- Passes torque between two parallel shafts in a small toy gearbox and slows it 4.5 to 1. Two in series in each toy; 400,000 a year.
- Turns freely on a fixed or slower 2.0 mm steel shaft. The other shaft is 11.0 mm away.
- Datum: the stop face behind the gear. The next stop is at 3.45 mm.
- Driven by a 10-tooth pinion, module 0.4, 20°, profile shift +0.5, tip radius 2.55 mm, in reach from 0 to 1.6 mm.
- Drives a 45-tooth wheel, shift −0.5, tip radius 9.25 mm, lying between 1.75 and 3.15 mm.
- Worst torque 3.7 mN m at stall; up to 500 rpm.
- Runs dry, at up to 50 °C.

The ratio and the mating teeth call for a 45-tooth wheel and a 10-tooth pinion in one piece. I mould it in acetal, which runs dry on steel. The teeth lie in one mould half and a sprue feeds the flat side.

The wheel is 1.2 mm thick, which keeps it clear of the next wheel. The pinion runs on to 3.15 mm, leaving 0.3 mm of end float in all. Ten teeth would be undercut without a shift above about 0.4, so the pinion has +0.5 and the wheel −0.5, which keeps the centres at 11.0 mm.

At stall a pinion tooth carries 3.7 / 2.0 = 1.9 N. With a root 0.66 mm thick, 0.9 mm of height and 1.4 mm of contact width, that is about 17 MPa.

The bore is 2.08 mm, countersunk at both ends.

The model, in FreeCAD:

```python
"""Compound gear."""

import math
import FreeCAD as App
import Part
from FreeCAD import Vector

LEAD = 0.3  # lead-in chamfer
MODULE, PRESSURE_ANGLE, BACKLASH = 0.4, 20, 0.04  # backlash: taken off each gear
PINION_TEETH = 10
WHEEL_TEETH = 45
SHIFT = 0.5  # the spur stages' contact ratio is 1.45, and 1.16 with all bearing play pushed apart
PINION_RADII = (1.65, 2.55)
WHEEL_RADII = (8.3, 9.25)
GEAR_T, COMPOUND_L, GEAR_BORE = 1.2, 3.15, 2.08


def polar(length, angle):
    return Vector(length * math.cos(math.radians(angle)), length * math.sin(math.radians(angle)), 0)


def bore(shape, d, z0, z1, lead=LEAD):
    """A hole from its countersunk mouth at z0 to z1."""
    way = Vector(0, 0, math.copysign(1, z1 - z0))
    start = Vector(0, 0, z0)
    mouth = Part.makeCone(d / 2 + lead, d / 2, lead, start, way)
    hole = Part.makeCylinder(d / 2, abs(z1 - z0) - lead, start + way * lead, way)
    return shape.cut(mouth).cut(hole)


def running_bore(shape, d, length):
    """A hole right through a gear, countersunk at both ends."""
    for end in (0, length):
        shape = bore(shape, d, end, length / 2)
    return shape


def gear_section(teeth, shift, radii):
    """An involute gear's face, with a tooth on +x."""
    root, tip = radii
    alpha = math.radians(PRESSURE_ANGLE)
    pitch = MODULE * teeth / 2
    base = pitch * math.cos(alpha)
    thick = MODULE * (math.pi / 2 + 2 * shift * math.tan(alpha)) - BACKLASH
    involute = lambda angle: math.tan(angle) - angle
    half = lambda r: math.degrees(thick / 2 / pitch + involute(alpha) - involute(math.acos(min(base / r, 1))))
    foot = max(base, root)
    edges = []
    for k in range(teeth):
        middle, step = k * 360 / teeth, 360 / teeth
        rise, fall = ([polar(r, middle + side * half(r)) for r in (foot, (foot + tip) / 2, tip)] for side in (-1, 1))
        start, end, onward = polar(root, middle - half(root)), polar(root, middle + half(root)), polar(root, middle + step - half(root))
        tooth = [Part.Arc(*rise), Part.LineSegment(rise[-1], fall[-1]), Part.Arc(*fall[::-1])]
        if foot > root:
            tooth = [Part.LineSegment(start, rise[0]), *tooth, Part.LineSegment(fall[0], end)]
        edges += [*tooth, Part.LineSegment(end, onward)]
    return Part.Face(Part.Wire([edge.toShape() for edge in edges]))


def teeth(count, shift, radii, z0, z1):
    face = gear_section(count, shift, radii).translated(Vector(0, 0, z0))
    return face.extrude(Vector(0, 0, z1 - z0))


wheel = teeth(WHEEL_TEETH, -SHIFT, WHEEL_RADII, 0, GEAR_T)
pinion = teeth(PINION_TEETH, SHIFT, PINION_RADII, GEAR_T, COMPOUND_L)
gear = wheel.fuse(pinion).removeSplitter()
gear = running_bore(gear, GEAR_BORE, COMPOUND_L)

result = gear
Part.show(result)
```
